A compass lid swings on this pin. Taking the middle of the hinge as datum, the lid's knuckle covers 3.3 mm to each side; after a 0.15 mm gap, the case's two knuckles run on to 10.05 mm each side. All three are curled from metal 0.6 mm thick to suit the pin, grip it for friction, and must stay under 3.5 mm across. If the lid is forced back against its stop with 10 N at its far edge, 77.5 mm from the axis, it bears on the case 5.9 mm from the axis, which puts about 130 N on the pin. The tip of the compass needle passes some 11 mm away. The pin must never work out in a pocket, and 20,000 are needed yearly.

With a compass needle 11 mm away, steel is out. I use drawn phosphor bronze wire, which is non-magnetic and wears well against brass knuckles.

At 1.7 mm diameter the section is 2.27 mm². The forced-lid load of 130 N acts in double shear, so the stress is 130 / (2 x 2.27) = 29 MPa. Curled in 0.6 mm metal, the knuckles come to about 2.9 mm across, inside the 3.5 mm allowed.

The plain length is 20.1 mm, the full width over the three knuckles. After the pin is greased and driven in, each end is riveted to a head 2.2 mm across and 0.3 mm thick. The heads are wider than the curls' bore, so the pin can't creep out, yet narrower than the knuckles. Their edges are rounded so that they don't catch on cloth. Cutting from stock wire leaves no machining.

The part in CadQuery (millimetres):

```python
"""Hinge pin."""

import cadquery as cq

KNUCKLE_L = 6.6
KNUCKLE_GAP = 0.15
PIN_D, PIN_HEAD = 1.7, (2.2, 0.3)
HINGE_L = 3 * KNUCKLE_L + 2 * KNUCKLE_GAP

pin = (
    cq.Workplane("XY")
    .cylinder(HINGE_L, PIN_D / 2)
    .faces(">Z").workplane()
    .circle(PIN_HEAD[0] / 2).extrude(PIN_HEAD[1])
    .faces("<Z").workplane()
    .circle(PIN_HEAD[0] / 2).extrude(PIN_HEAD[1])
    .faces("<Z or >Z").edges()
    .fillet(PIN_HEAD[1] * 2 / 3)
)

result = pin
```
